This shaft is the hinge pin of a swinging gripper jaw. It is fixed in the jaw's lever and turns with it.

All positions count from the shaft's middle.
- Lever: 12 mm bore, from −70 to +70 mm. Two M5 set screws in it, at −22 and +22 mm, press on the shaft and hold it.
- Ball bearings of 12 mm bore, one at each end, from 86 to 92 mm, in fixed blocks.
- A loose spacer on the shaft between the lever and each bearing, 15.9 mm long, which leaves the jaw 0.1 mm of end play on each side.
- Something at each end must keep the shaft from wandering out, without pinching the bearings.
- Worst load: 1.06 kN at each bearing, in every cycle, when the jaw is driven against its opening stop.
- The swing is about 19°, 30 times a minute.
- It must slide through bore and bearings during assembly.
- Damp wiping; 120 a year.

Strength is checked where the shaft leaves the lever. From there to the bearing's middle is 89 − 70 = 19 mm, so the moment is 1.06 kN × 19 mm = 20 N m. On a 12 mm shaft that gives about 120 MPa, which 303 stainless bears without hardening.

The form is a plain bar with no shoulders. Bright bar is cut, chamfered and tapped M5 at each end, then ground centreless to 11.98 mm over its whole length. That is 0.02 under the bores, so it slides in.

It is 184.4 mm long and so stands 0.2 mm proud of each bearing's outer face. A washer screwed to the end bears on the shaft and leaves the bearing free. The threads are 12 mm deep, and their core ends about 78 mm from the middle, so the highly bent section at 70 mm is solid.

CAD program (build123d, mm):

```python
"""Jaw shaft."""

from math import dist
from build123d import *

PITCH = {3: 0.5, 4: 0.7, 5: 0.8, 6: 1, 8: 1.25, 10: 1.5, 12: 1.75, 16: 2}
CORE = {3: 2.5, 4: 3.3, 5: 4.2, 6: 5, 8: 6.8, 10: 8.5, 12: 10.2}
LEAD = 0.5  # lead-in chamfer of seats and spigots
PLAY = 0.02  # a spigot under its H7 seat
JAW_BEARING = (12, 24, 6, 15.5)  # 6901-2RS
RELIEF_R = 0.5
GRIP_HALF = 96
HINGE_T = 14
HINGE_SEAT, JAW_FLOAT = 10, 0.1  # the bearing's seat, from inside; the end play on each side of a jaw
SHAFT_D = JAW_BEARING[0]
SHAFT_THREAD = 12
HINGE_FLOOR = GRIP_HALF - HINGE_T + HINGE_SEAT
SHAFT_HALF = HINGE_FLOOR + 2 * JAW_FLOAT  # the washers bear on the shaft's ends, and leave the bearings free
DOWN = (Align.CENTER, Align.CENTER, Align.MAX)


def mouths(points, normal=(0, 0, 1)):
    """Places on a face, with z out of the material."""
    return Locations(*[Plane(origin=p, z_dir=normal).location for p in points])


def drilled(d, deep):
    Cylinder(d / 2, deep, align=DOWN, mode=Mode.SUBTRACT)


def tapped(d, deep):
    """A blind thread, with its core drilled three pitches deeper."""
    drilled(d, deep)
    drilled(CORE[d], deep + 3 * PITCH[d])


def half_section(points, reliefs=()):
    """The sketch of a turned piece, from (radius, z); reliefs lists the corners that are round."""
    with BuildSketch(Plane.XZ) as sketch:
        with BuildLine():
            Polyline(*points, close=True)
        make_face()
        if reliefs:
            fillet([v for v in sketch.vertices() if any(dist((v.X, v.Y), corner) < 0.01 for corner in reliefs)], RELIEF_R)
    return sketch.sketch


def jaw_shaft_section():
    r = (SHAFT_D - PLAY) / 2
    half = [(r, SHAFT_HALF - LEAD), (r - LEAD, SHAFT_HALF), (0, SHAFT_HALF)]
    return [(r, -z) for r, z in reversed(half)] + half


with BuildPart() as shaft:
    revolve(half_section(jaw_shaft_section()), Axis.Z)
    for side in (1, -1):
        with mouths([(0, 0, side * SHAFT_HALF)], (0, 0, side)):
            tapped(5, SHAFT_THREAD)

result = shaft.part
```
